The last moving piece of a robot arm joins the wrist's reducer to whatever tool is fitted. Its front, the datum, must offer the ISO 9409-1-160 pattern: a 100 mm H7 recess, eleven M12 threads and one 12 mm H7 pin hole on a 160 mm circle. Tools enter the recess by 6 mm. The reducer's output face lies 24 mm behind the datum, is 140 mm wide and has nine M8 threads on a 76 mm circle, round an open 25 mm bore that the disc must close to keep the lubricant in; the fixed housing around it, 160 mm wide, ends 4 mm further back. Tools of up to 180 kg bend the joint with up to 800 N m and twist it with 490 N m, or 1,200 N m at peak. Tools are changed often, in wet graphite. 120 are made a year.

Steel suits threads that are used at every tool change, so the disc is C45, turned, then drilled and tapped in a jig, and zinc plated with the fits masked.

The two faces fix its 24 mm thickness. The M12 threads go right through, two diameters deep. A diameter of 184 mm leaves 6 mm outside them.

The screws to the reducer must hide below the tool's spigot. The 100 mm recess is therefore 16 mm deep, not just the 6 mm that the tool needs: an M8 head takes 8 mm, which leaves 2 mm under the spigot. The floor that the screws clamp is 8 mm thick. It has no hole in the middle, and a ring of flange sealant inside the screws seals it round the reducer's bore.

With a flat back, nothing would centre the disc on the reducer: the 9 mm holes would let it sit 0.5 mm off the axis. So a lip on the back, 3 mm long and 3 mm thick, fits round the rim of the reducer's output face. It stays 1 mm clear of the fixed housing and of the M12 threads, and a groove at its root lets the back seat flat. The lip is bored 140 mm H7, within 0.02 mm of the recess's axis, and the rim measures 139.96 mm, so the recess sits at most 0.06 mm off. Before the screws are tightened, the recess must be trued within that play with a dial gauge, to a runout of 0.05 mm as the axis turns.

Friction carries the twist. At 490 N m, the nine screws on their 38 mm radius must resist 12.9 kN; at about 17 kN preload each they hold 23 kN. The 1,200 N m peak needs 31.6 kN, so the screws must be at least class 10.9: at about 25 kN each they hold 34 kN.

The model, in build123d:

```python
"""Turning disc."""

import math
from typing import NamedTuple
from build123d import *

WRIST = 200
DRILL_POINT, JIG_POINT = 140, 118
PITCH = {3: 0.5, 4: 0.7, 5: 0.8, 6: 1, 8: 1.25, 10: 1.5, 12: 1.75, 16: 2, 20: 2.5, 24: 3}
CLEAR = {3: 3.4, 4: 4.5, 5: 5.5, 6: 6.6, 8: 9, 10: 11, 12: 13.5, 16: 17.5, 20: 22}
SINK = {4: 8, 5: 10, 6: 11, 8: 15, 10: 18, 12: 20, 16: 26}


def polar(r, angle, centre=(0, 0)):
    return centre[0] + r * math.cos(math.radians(angle)), centre[1] + r * math.sin(math.radians(angle))


def ring(r, count, first=0, centre=(0, 0)):
    return [polar(r, first + 360 * k / count, centre) for k in range(count)]


class Facing(NamedTuple):
    """A face square to an axis: the way it looks, and where it lies. Points on it are (x, y), (x, z) or (y, z)."""
    way: str
    at: float

    @property
    def out(self):
        return Vector(*(float(self.way[0] + "1") * (axis == self.way[1]) for axis in "XYZ"))

    @property
    def plane(self):
        return {"X": Plane.YZ.offset(self.at), "Y": Plane.XZ.offset(-self.at), "Z": Plane.XY.offset(self.at)}[self.way[1]]

    def sunk(self, depth):
        return Facing(self.way, self.at - depth * float(self.way[0] + "1"))

    def spot(self, point=(0, 0)):
        return Location(Plane(self.plane.from_local_coords(point), self.plane.x_dir, self.out))

    def spots(self, points):
        return [self.spot(p) for p in points]


class Screws(NamedTuple):
    """A set of screws: the side that their heads bear on, where, their size, and the metal that they clamp."""
    side: Facing
    points: list
    size: int
    length: int
    grip: float
    standard: str = "ISO4762"

    @property
    def places(self):
        return self.side.spots(self.points)

    @property
    def reach(self):
        return math.ceil(self.length - self.grip + 2 * PITCH[self.size])

    def holes(self):
        return [disc(CLEAR[self.size], p) for p in self.points]

    def clearance(self, sink=0, through=None):
        """Their holes in the piece that they clamp, counterbored by sink."""
        if sink:
            spotfaced(self.side.sunk(-sink), self.points, SINK[self.size], sink)
        drilled(self.side, self.points, CLEAR[self.size], (through or self.grip) + 0.5)

    def clearance_from_seat(self):
        seat = self.side.sunk(self.grip)
        drilled(Facing({"+": "-", "-": "+"}[seat.way[0]] + seat.way[1], seat.at), self.points, CLEAR[self.size], self.grip + 0.5)

    def notches(self, corners, depth):
        """Room for their heads, open toward the rim of a cover with these corners."""
        rim = outline(*corners).outer_wire()
        ends = [2 * rim.closest_points(Vertex(*p, 0))[0] - Vector(*p) for p in self.points]
        pocket(self.side.sunk(-depth), [slot(p, (end.X, end.Y), SINK[self.size] + 2) for p, end in zip(self.points, ends)], depth)

    def threads(self):
        tapped(self.side.sunk(self.grip), self.points, self.size, self.reach)

    def sockets(self):
        """Their tapped holes in a bought piece."""
        return [at * sleeve(0, self.size, -self.reach, 0) for at in self.side.sunk(self.grip).spots(self.points)]

    def bores(self):
        """Their holes through a bought piece."""
        return [at * sleeve(0, CLEAR[self.size], -self.grip, 0) for at in self.places]


DISC_BACK = 176
DISC_R = 92
RIM_R, LIP = 70, 3  # of the reducer's output face; the lip round it is as thick as it is long
DISC_SCREWS = Screws(Facing("+Z", -16), ring(38, 9), 8, 25, 8)
FLANGE_CIRCLE, FLANGE_PILOT, FLANGE_PIN = 160, 100, 12  # ISO 9409-1-160-11-M12
FLANGE_HOLES = ring(FLANGE_CIRCLE / 2, 12, 90)
FEATURES = []  # what is cut into each piece, in order, for its programs


def note(kind, **sizes):
    FEATURES.append(dict(kind=kind, **sizes))


def outline(*corners, r=0):
    """A closed sketch through corners (u, v) or (u, v, radius). A radius that has no room is made smaller."""
    if sum(a[0] * b[1] - a[1] * b[0] for a, b in zip(corners, corners[1:] + corners[:1])) < 0:
        corners = corners[::-1]
    points, count = [Vector(*c[:2]) for c in corners], len(corners)
    runs = [points[(k + 1) % count] - points[k] for k in range(count)]
    turns = [math.radians(abs(runs[k - 1].get_angle(runs[k]))) for k in range(count)]
    backs = [(c[2] if len(c) > 2 else r) * math.tan(turn / 2) for c, turn in zip(corners, turns)]
    rooms = [min(1, (run.length - 0.2) / (backs[k] + backs[(k + 1) % count] + 1e-9)) for k, run in enumerate(runs)]
    bends = []
    for k, point in enumerate(points):
        back, into, away = backs[k] * max(0, min(rooms[k - 1], rooms[k])), runs[k - 1].normalized(), runs[k].normalized()
        bends.append([point - into * back, point + (away - into).normalized() * back * math.tan(turns[k] / 4), point + away * back] if back > 1e-3 else [point])
    edges = []
    for bend, after in zip(bends, bends[1:] + bends[:1]):
        edges += [Edge.make_three_point_arc(*bend)] if len(bend) > 1 else []
        edges.append(Edge.make_line(bend[-1], after[0]))
    return Face(Wire(edges))


def disc(d, centre=(0, 0)):
    return Face(Wire.make_circle(d / 2, Plane((*centre, 0))))


def slot(start, end, width):
    way = (Vector(*end) - Vector(*start)).normalized() * (width / 2)
    a, b, side = Vector(*start), Vector(*end), Vector(-way.Y, way.X)
    return Face(Wire([Edge.make_line(a - side, b - side), Edge.make_three_point_arc(b - side, b + way, b + side), Edge.make_line(b + side, a + side), Edge.make_three_point_arc(a + side, a - way, a - side)]))


def prism(side, shape, height, taper=0):
    """The sketch, drawn out of that side (into it, if the height is negative)."""
    laid = side.plane * shape
    if taper:
        far = side.sunk(-height).plane * Face(shape.outer_wire().offset_2d(-abs(height) * math.tan(math.radians(taper)), Kind.INTERSECTION))
        return Solid.make_loft([laid.outer_wire(), far.outer_wire()], ruled=True)
    return Solid.extrude(laid, side.out * height)


def spun(*profile, r=0):
    """The profile (radius, z), revolved about Z."""
    return Solid.revolve(Plane.XZ * outline(*profile, r=r), 360, Axis.Z)


def sleeve(bore_d, d, z0, z1):
    return spun((bore_d / 2, z0), (d / 2, z0), (d / 2, z1), (bore_d / 2, z1))


def remove(solids):
    add(solids, mode=Mode.SUBTRACT)


def pocket(side, shapes, depth, tool=None):
    remove([prism(side, shape, -depth) for shape in shapes])
    note("pocket", side=side, shapes=shapes, depth=depth, tool=tool)


def drill_point(side, d, depth):
    return [(d / 2, -depth), (0, -depth - d / 2 / math.tan(math.radians((DRILL_POINT if side.way else JIG_POINT) / 2)))]


def drilled(side, points, d, depth, reamed=False):
    tool = spun((0, 0), (d / 2, 0), *([(d / 2, -depth), (d / 2 - 0.1, -depth), *drill_point(side, d - 0.2, depth + 2)] if reamed else drill_point(side, d, depth)))
    remove([at * tool for at in side.spots(points)])
    note("drill", side=side, points=points, d=d, depth=depth, reamed=reamed)


def spotfaced(side, points, d, depth):
    remove([at * sleeve(0, d, -depth, 0) for at in side.spots(points)])
    note("spotface", side=side, points=points, d=d, depth=depth)


def tapped(side, points, size, depth, pitch=None):
    step = pitch or PITCH[size]
    core = round((size - step) * 20) / 20
    tool = spun((0, 0), (size / 2, 0), (size / 2, -depth), (core / 2, -depth), *drill_point(side, core, depth + 2 * step))
    remove([at * tool for at in side.spots(points)])
    note("tap", side=side, points=points, size=size, depth=depth, pitch=step, core=core)


def turned(*profile):
    revolve(Plane.XZ * outline(*profile), Axis.Z)
    note("turned", profile=profile)


back, recess = DISC_BACK - WRIST, DISC_SCREWS.side.at
with BuildPart() as part:
    # The lip centres the disc on the reducer; the groove at its root lets the back seat flat
    turned((0, back), (RIM_R - 1, back), (RIM_R - 1, back + 0.5), (RIM_R, back + 0.5), (RIM_R, back - LIP + 0.5), (RIM_R + 0.5, back - LIP), (RIM_R + LIP, back - LIP), (RIM_R + LIP, back), (DISC_R - 8, back), (DISC_R, back + 4), (DISC_R, -1), (DISC_R - 1, 0), (FLANGE_PILOT / 2 + 0.8, 0), (FLANGE_PILOT / 2, -0.8), (FLANGE_PILOT / 2, recess), (0, recess))
    DISC_SCREWS.clearance()
    tapped(Facing("+Z", 0), FLANGE_HOLES[1:], 12, 28)
    drilled(Facing("+Z", 0), FLANGE_HOLES[:1], FLANGE_PIN, 1 - back, reamed=True)

result = part.part
```
